This removable panel closes the underside of a floor robot; x is right and y forward of its centre, z is up from the floor. The chassis is flat at z 18, with bosses for 2.9 mm screws at (±28, 129), (±120, 68), (±157, -16) and (-92, 79). The panel carries a 400 g battery, 135 x 38 mm, centred at y 94.3 with its base at z 13.2, holds up a brush deck's 4 mm stubs (x ±80, y 84, z 21) through the 4.3 mm wide slots by which they enter the chassis, stops its arms at (±76, 66), z 15.8, takes two 14 mm charge plates at (±41, 121), lets a 2 mm bumper strip slide in at z 15.8, and leaves free the deck (x ±103, y -15 to 64), wheels (x ±107 to ±150, y -50 to 34), caster (35 mm, y 135), side brush (12 mm, at 108, 94), carpet sensor (14 mm, at -82, 100), speaker (-110, 92) and 18 x 6 mm tangential cliff sensors at (±52, 141) and (±157, 15), for 300,000 robots a year.

One wide, thin panel with this many openings and supports, 300,000 times a year, is an ABS injection moulding. The wall is 2.2 mm with its underside at z 11, so the battery rests straight on it at z 13.2.

Toward the edge the panel slopes up and ends in a rim with its top at z 15.6. That leaves 0.2 mm under the sliding bumper strip. Pads rise from the panel to the chassis at the seven 2.9 mm screws, and the heads sink into 6.4 mm pockets so that they do not catch on sills.

Low ribs fence the battery with 0.4 mm of play on each side. Two keepers end at z 18.85, just under the deck's stubs, and two rests at y 66 catch its arms when the robot is lifted. Each charge plate gets two slots for tabs that fold over inside. A rib along the rear edge closes the gap to the chassis between the wheels. Everything opens up or down, so the mould needs no slides.

The strip behind the deck (y -38 to -15.5) has two 2.2 x 6.5 mm screws of its own, at (±70, -27). Without them it would hang on two webs between the deck and wheel openings, each 3.8 mm wide, 2.2 mm thick and 50 mm long. Together they have a section modulus of 2 x 3.8 x 2.2² / 6 = 6.1 mm³, so with a lever of 72 mm a downward pull of 3.4 N at the rear edge would bring them to 40 MPa, about where ABS yields. Between the screws, 140 mm apart, the strip itself has 22.5 x 2.2² / 6 = 18 mm³ even without its rib, so with a lever of 140 / 4 = 35 mm it takes 18 x 40 / 35 = 21 N midway.

The heads of these two lie flush in 4.8 mm pockets up to z 12.8, under 8 mm pads up to z 14.4. The chassis's designer is asked for two 5 mm bosses that reach down to the pads from z 18, with 1.7 mm pilot holes up to z 19.4 in the chassis's 2.4 mm floor. Until the chassis has them, these two screws find no hold, and the strip hangs on its webs alone.

The model, in FreeCAD:

```python
"""Bottom cover."""

import math

import FreeCAD as App
import Part
from FreeCAD import Vector

SIDES = (1, -1)  # right, left
DRAFT = 0.7  # degrees, on moulded walls


def pairs(*points):
    """Each point on the right, then on the left."""
    return [(side * x, y) for x, y in points for side in SIDES]


CLEAR, SMALL_CLEAR = 3.2, 2.4  # for 2.9 and 2.2 mm screws
BELLY, COVER_T = 11, 2.2  # underside of the bottom cover, and its wall
FLOOR = 18  # underside of the chassis, lower edge of the side walls
BUMPER_TRAVEL = 4
CASTER_Y = 135
CASTER_POCKET_R, BRUSH_HOLE_R = 17.5, 6.2
BRUSH = (108, 94)
DECK_PIVOT_Y = 84
DECK_PIVOT_Z = 21
DECK_ARM_X = 76.2
DECK_SADDLE_R = 2.15
BAY = (103.2, -15.5, 72)  # the chassis's opening for the deck: half width, y from, to; the cover's ends at y 64
GUARD_FRONT = 61.4
BATTERY_Y, BATTERY_L, BATTERY_W = 94.3, 135, 38  # 4S2P of 18650 cells, with their wrap and protection board
WEIGHT_Y = 129
SPEAKER = (-110, 92)
COVER_R, COVER_REAR = 165, -38
COVER_SCREWS = [*pairs((28, WEIGHT_Y), (120, 68), (157, -16)), (-92, 79)]
REAR_SCREWS, REAR_SEAT, REAR_PAD_TOP = pairs((70, -27)), 12.8, 14.4  # 2.2 mm, hold the strip behind the deck; the chassis needs bosses that reach down to the pads
CLIFF_SENSORS = [(52, 141, -20), (-52, 141, 20), (157, 15, 90), (-157, 15, 90)]  # x, y, turn
CARPET_SENSOR = (-82, 100)
CARPET_HOLE_R = 7
CLIFF_WINDOW = (18, 6)
CONTACTS, CONTACT_W, CONTACT_T, CONTACT_BEND_R, CONTACT_TAB = pairs((41, 121)), 14, 0.4, 0.5, (5, 6)


def inset(z0, z1, draft):
    """How far a drafted wall leans in from z0 to z1."""
    return (z1 - z0) * math.tan(math.radians(draft))


def rects(points, w, l, z0, z1, r=0, draft=0):
    """Blocks about points (x, y) or (x, y, turn), with rounded corners or narrowing toward z1 by the draft."""
    if draft:
        wires = []
        for z, d in ((z0, 0), (z1, inset(z0, z1, draft))):
            x, y = w / 2 - d, l / 2 - d
            wires.append(Part.makePolygon([Vector(-x, -y, z), Vector(x, -y, z), Vector(x, y, z), Vector(-x, y, z), Vector(-x, -y, z)]))
        block = Part.makeLoft(wires, True, True)
    else:
        block = Part.makeBox(w, l, z1 - z0, Vector(-w / 2, -l / 2, z0))
        if r:
            block = block.makeFillet(r, [e for e in block.Edges if e.BoundBox.ZLength > (z1 - z0) / 2])
    solids = []
    for p in points:
        turn = p[2] if len(p) > 2 else 0
        solids.append(block.rotated(Vector(0, 0, 0), Vector(0, 0, 1), turn).translated(Vector(p[0], p[1], 0)))
    return solids


def rect(x0, x1, y0, y1, z0, z1, r=0, draft=0):
    return rects([((x0 + x1) / 2, (y0 + y1) / 2)], x1 - x0, y1 - y0, z0, z1, r, draft)


def discs(points, d, z0, z1, draft=0):
    """Cylinders about points, or cones narrowing toward z1 by the draft."""
    if draft:
        return [Part.makeCone(d / 2, d / 2 - inset(z0, z1, draft), z1 - z0, Vector(x, y, z0)) for x, y in points]
    return [Part.makeCylinder(d / 2, z1 - z0, Vector(x, y, z0)) for x, y in points]


rim = FLOOR - 2.4
profile = [(0, BELLY), (146, BELLY), (156, rim - COVER_T), (COVER_R - 4, rim - COVER_T), (COVER_R, rim - 0.6), (COVER_R, rim), (155.7, rim),
           (145.7, BELLY + COVER_T), (0, BELLY + COVER_T)]
outline = Part.makePolygon([Vector(0, -BUMPER_TRAVEL - r, z) for r, z in profile + profile[:1]])
cover = Part.Face(outline).revolve(Vector(0, -BUMPER_TRAVEL, 0), Vector(0, 0, 1), 360)
cover = cover.cut(rect(-300, 300, -300, COVER_REAR, 0, FLOOR))
cover = cover.fuse(rect(-106, 106, COVER_REAR, COVER_REAR + 1.8, BELLY + COVER_T, FLOOR, draft=DRAFT)).removeSplitter()

# screw pads
cover = cover.fuse(discs(COVER_SCREWS, 9.6, rim - COVER_T, FLOOR, DRAFT)).removeSplitter()
cover = cover.fuse(discs(COVER_SCREWS[:4] + COVER_SCREWS[6:], 9.6, BELLY + 1, rim - COVER_T)).removeSplitter()
cover = cover.cut(discs(COVER_SCREWS, 6.4, BELLY, FLOOR - COVER_T, DRAFT))
cover = cover.cut(discs(COVER_SCREWS, CLEAR, BELLY, FLOOR))
cover = cover.fuse(discs(REAR_SCREWS, 8, BELLY + COVER_T, REAR_PAD_TOP, DRAFT)).removeSplitter()
cover = cover.cut(discs(REAR_SCREWS, 4.8, BELLY, REAR_SEAT, DRAFT))
cover = cover.cut(discs(REAR_SCREWS, SMALL_CLEAR, BELLY, FLOOR))

# rests for the deck's arms, keepers for its stubs, fence of the battery
ribs = rects(pairs((DECK_ARM_X, 66)), 6, 1.8, BELLY + COVER_T, 15.76, draft=DRAFT)
ribs += rects(pairs((DECK_ARM_X + 3.6, DECK_PIVOT_Y)), 2.4, 3.6, BELLY + COVER_T, DECK_PIVOT_Z - DECK_SADDLE_R, draft=DRAFT)
ribs += rects([(0, BATTERY_Y + s * (BATTERY_W / 2 + 1.2)) for s in SIDES], 60, 1.6, BELLY + COVER_T, FLOOR, draft=DRAFT)
ribs += rects(pairs((BATTERY_L / 2 + 1.2, BATTERY_Y)), 1.6, 24, BELLY + COVER_T, FLOOR, draft=DRAFT)
cover = cover.fuse(ribs).removeSplitter()

# openings: roller, wheels, caster, side brush, sensors, sound, contact tabs
openings = rect(-BAY[0], BAY[0], BAY[1], GUARD_FRONT + 2.6, 0, FLOOR, 3)
openings += rects(pairs((128.8, -8)), 43.6, 84, 0, FLOOR, 3)
openings += discs([(0, CASTER_Y)], 2 * CASTER_POCKET_R, 0, FLOOR)
openings += discs([BRUSH], 2 * BRUSH_HOLE_R, 0, FLOOR)
openings += discs([CARPET_SENSOR], 2 * CARPET_HOLE_R, 0, FLOOR)
openings += rects(CLIFF_SENSORS, *CLIFF_WINDOW, 0, FLOOR, 2.5)
openings += rects([(SPEAKER[0] + 5 * k, SPEAKER[1]) for k in (-1, 0, 1)], 2, 14, 0, FLOOR, 0.9)
tab = CONTACT_W / 2 + CONTACT_BEND_R + CONTACT_T / 2
openings += rects([(x, y + s * tab) for x, y in CONTACTS for s in SIDES], CONTACT_TAB[0] + 0.3, 1.4, 0, FLOOR)
cover = cover.cut(openings)

result = cover.removeSplitter()
Part.show(result)
```
